- Carries one end of a table tennis net and sets its height.
- Datum: the playing surface. The top of the rod stands at 152.5 mm, and must adjust a few millimetres either way.
- Below the surface it passes through an arm with 8.4 mm holes. An M8 thumb nut, 8 mm thick, is trapped in the arm with its underside 16 mm below datum. Turning the nut must raise or lower the rod, so the rod itself may not turn.
- The net's end sleeve, 147.5 mm high and 8.4 mm inside, slips over the rod and must not ride off the top.
- A 1.5 mm cord in the net's top edge runs across the rod's top to the post beyond.
- Side load: 20 N at the top.
- Indoor use, handled often. Two per table, 40,000 a year.

The cord already crosses the top of the rod, so it can also stop the rod from turning. It lies in a slot 2 mm wide and 2 mm deep across the head. The head, 13 mm across and 5 mm high, keeps the net's sleeve from riding off.

I make the rod by cold heading in C10C. The shank is 7.2 mm, the size from which an M8 thread is rolled, so nothing has to be turned down. The shank and its thread are 180 mm long under the head. The lower 45 mm is threaded, which leaves 16.5 mm below the nut's underside for raising the net.

The thread begins 12.5 mm above the playing surface, so the weakest section is its 6.47 mm core at the arm: 20 N x 152.5 mm / 26.5 mm³ = 115 MPa. A thin black finish leaves the thread free.

The part in CadQuery (millimetres):

```python
"""Net rod. The thumb nut raises it; the cord lies in its slot and keeps it from turning.

Z = 0 is the underside of the head, 147.5 mm above the playing surface at the net's standard height; Z points up.
"""

import cadquery as cq

ROD_L = 180
ROD_D = 7.2
ROD_THREAD = 45
ROD_HEAD = 5
ROD_HEAD_D = 13
ROD_SLOT = 2

rod = (
    cq.Workplane("XY", origin=(0, 0, -ROD_L))
    .circle(4)
    .extrude(ROD_THREAD)
    .faces(">Z")
    .workplane()
    .circle(ROD_D / 2)
    .extrude(ROD_L - ROD_THREAD)
    .faces(">Z")
    .workplane()
    .circle(ROD_HEAD_D / 2)
    .extrude(ROD_HEAD)
    .faces(">Z")
    .workplane()
    .rect(2 * ROD_HEAD_D, ROD_SLOT)
    .cutBlind(-ROD_SLOT)
)

result = rod
```
